- Outer barrel of a roughness tester's plug-in pickup. It keeps dust and fingers off a delicate stylus lever, and it is what the user grips.
- Datum: the barrel's axis and its front face, in mm.
- Inside lies a steel frame, 8.66 diameter, from 2.5 to 45. The nose part's plug, also 8.66, fills the front 4.5, and its shoulder meets the front face.
- At 45 the frame's shoulder seats against a holder; nothing may stand out behind it.
- The lever's moving parts sweep out to 4.25 from the axis near 35.
- An M2.5 adjusting screw sits in the nose's plug at 2.2, on top. It is set from outside, and its end lies 4.7 from the axis.
- The barrel passes through an opening 10.2 wide.
- Worst load: 5 N across the nose's tip, 67 ahead of the barrel's rear end.
- 1,500 pieces a year.

This is a plain sleeve, so I start from drawn 304 tube: saw it, face it to 45 mm, ream it and drill one hole. Turning it from solid bar would waste most of the metal.

The bore is 8.7 mm. That leaves 0.04 mm round the frame and plug in all, a good gap for adhesive, and 0.1 mm between the wall and the lever's moving parts.

The outside is 9.5 mm, which gives a wall of 0.4 mm and 0.35 mm of air on each side in the opening. The thin wall is strong enough. Even if the frame inside carried nothing, the push on the nose would cause 5 × 67/25 = 13 MPa at the rear end.

A 2.7 mm hole clears the adjusting screw by 0.1 mm all round. The screw's flat end lies 0.05 mm below the barrel's top line, but its rim stands out about 0.1 mm where the barrel curves away.

Stainless steel stands handling without a coating, and the outside is polished. The outer edges are broken by 0.1 mm.

The part in FreeCAD (millimetres):

```python
"""Pickup cover."""

import FreeCAD as App
import Part
from FreeCAD import Vector

BARREL_D = 9.5
BARREL_L = 45
BARREL_BORE = 8.7
SEAM_EDGE = 0.15  # chamfer inside the front end, at the seam with the nose part
TRIM_X = 2.2
TRIM_HOLE = 2.7
BREAK = 0.1


def bore(d, start, way, depth):
    return Part.makeCylinder(d / 2, depth, Vector(*start), Vector(*way))


def turned(points):
    """Revolves (length, radius) points about x."""
    corners = [Vector(x, r, 0) for x, r in points]
    profile = Part.Face(Part.makePolygon(corners + corners[:1]))
    return profile.revolve(Vector(0, 0, 0), Vector(1, 0, 0), 360)


cover = turned([
    (0, BARREL_BORE / 2 + SEAM_EDGE),
    (SEAM_EDGE, BARREL_BORE / 2),
    (BARREL_L, BARREL_BORE / 2),
    (BARREL_L, BARREL_D / 2 - BREAK),
    (BARREL_L - BREAK, BARREL_D / 2),
    (BREAK, BARREL_D / 2),
    (0, BARREL_D / 2 - BREAK),
])
cover = cover.cut(bore(TRIM_HOLE, (TRIM_X, 0, 0), (0, 0, 1), BARREL_D))

result = cover
Part.show(result)
```
